- This wheel charges the springs of a breaker mechanism. It turns freely on a shaft and pushes that shaft round through a pawl on its side.
- Datum: shaft axis. The shaft leaves 12.4 mm of axial room; a bronze bush, 29 mm outside, goes between wheel and shaft.
- Two pinions drive it, one by motor and one by hand. Each has 12 teeth, module 1.5, profile shift +0.45, and lies 65.25 mm from the axis. The ratio needed is 6.25.
- The pawl's pin is 8 mm, pressed in at 36 mm radius, and carries 3 kN. The pawl's spring hooks into a 2 mm hole beside it.
- Torque 61 N m from the springs, up to 75 N m from the motor; about 8 rpm, one turn per operation, 10,000 operations.
- Greased, indoors. Yearly need: 1,500.

A ratio of 6.25 on 12 teeth gives 75 teeth. Their profile shift of -0.45 balances the pinions' +0.45, so the centres stay at 65.25 mm.

At 75 N m the teeth carry 75 / 0.056 = 1.3 kN, or about 110 N per mm of the 12 mm face. That width also uses the axial room, less 0.4 mm of play, and gives the pawl's pin a deep seat. The steel is 42CrMo4, hobbed from a plain disc without a hub.

Two 28 mm holes at 34 mm radius lighten the wheel. They leave 5.5 mm of metal to the bush and nearly 6 mm to the tooth roots. They lie about a quarter turn from the pawl's pin, so the loaded seat stays in solid metal.

The model, in CadQuery:

```python
"""Large gear."""

import math
import cadquery as cq


def polar(centre, radius, angle):
    return (centre[0] + radius * math.cos(math.radians(angle)), centre[1] + radius * math.sin(math.radians(angle)))


def heading(start, end):
    return math.degrees(math.atan2(end[1] - start[1], end[0] - start[0]))


def about(centre, place):
    """A place, counted from a pivot."""
    return (place[0] - centre[0], place[1] - centre[1])


def swung(centre, own, angle):
    """Where a point of a lever lies when the lever stands at an angle on its pivot."""
    return polar(centre, math.hypot(*own), heading(AXIS, own) + angle)


def width(span):
    return span[1] - span[0]


def tip_hole(spring, end):
    """The hole for one tip of a torsion spring lies so that the wire bears on its side."""
    d, _, turns, _, tips, _ = spring
    return polar(tips[end], (TIP_HOLE - d) / 2, heading(AXIS, tips[end]) + math.copysign(90, turns if end else -turns))


AXIS = (0, 0)
EDGE = 0.3
TIP_HOLE = 2  # takes the bent end of a torsion spring
MAIN = (60, 134)
MODULE, SHIFT, BACKLASH = 1.5, 0.45, 0.1
GEAR_Z = 75
GEAR_X, GEAR_BUSH = (-34.5, -22.5), (25, 29)
GEAR_HOLES, GEAR_HOLE_D = [polar(AXIS, 34, angle) for angle in (90, 270)], 28  # they lighten it
PAWL_SEAT = (8, 11)
DRIVE_PAWL_ANGLE = -7
DRIVE_PAWL = polar(MAIN, 36, DRIVE_PAWL_ANGLE)
DRIVE_SPRING_TIPS = [polar(AXIS, 14, DRIVE_PAWL_ANGLE + 125), polar(AXIS, 13, DRIVE_PAWL_ANGLE + 226)]
DRIVE_SPRING = (0.8, 7, 2, 1.2, DRIVE_SPRING_TIPS, (15, 9))
DRIVE_SPRING_HOLE = swung(DRIVE_PAWL, tip_hole(DRIVE_SPRING, 0), 0)


def bore(d, span, place):
    return cq.Workplane("YZ").workplane(offset=span[0]).moveTo(*place).circle(d / 2).extrude(width(span))


def seat(d, span, place=AXIS):
    """A bore that fits, or that lies open to the hand, with a chamfer at each mouth."""
    start, end = span
    return (
        cq.Workplane("XY", origin=(0, *place))
        .polyline([(start, 0), (end, 0), (end, d / 2 + EDGE), (end - EDGE, d / 2), (start + EDGE, d / 2), (start, d / 2 + EDGE)])
        .close()
        .revolve(360, (0, 0), (1, 0))
    )


def teeth(count, shift):
    """Involute teeth of 20 degrees, with one tooth on the plane's first axis."""
    pitch, pressure = MODULE * count / 2, math.radians(20)
    base, root, tip = pitch * math.cos(pressure), pitch + MODULE * (shift - 1.25), pitch + MODULE * (shift + 1)
    at_base = (math.pi / 2 + 2 * shift * math.tan(pressure) - BACKLASH / MODULE) / count + math.tan(pressure) - pressure
    radii = [root + (tip - root) * share for share in (0, 0.1, 0.3, 0.6, 1)]
    flank = [(r, math.degrees(at_base - math.tan(math.acos(base / r)) + math.acos(base / r))) for r in radii]
    foot, step = flank[0][1], 360 / count
    wheel = cq.Workplane("YZ").moveTo(*polar(AXIS, root, -foot))
    for k in range(count):
        middle = k * step
        wheel = (
            wheel.spline([polar(AXIS, r, middle - half) for r, half in flank[1:]], includeCurrent=True)
            .threePointArc(polar(AXIS, tip, middle), polar(AXIS, tip, middle + flank[-1][1]))
            .spline([polar(AXIS, r, middle + half) for r, half in flank[-2::-1]], includeCurrent=True)
            .threePointArc(polar(AXIS, root, middle + step / 2), polar(AXIS, root, middle + step - foot))
        )
    return wheel.close()


through = (0, width(GEAR_X))
gear = (
    teeth(GEAR_Z, -SHIFT)
    .extrude(width(GEAR_X))
    .cut(seat(GEAR_BUSH[1], through))
    .cut(seat(PAWL_SEAT[0], through, about(MAIN, DRIVE_PAWL)))
    .cut(bore(TIP_HOLE, through, about(MAIN, DRIVE_SPRING_HOLE)))
)
for place in GEAR_HOLES:
    gear = gear.cut(seat(GEAR_HOLE_D, through, place))

result = gear
```
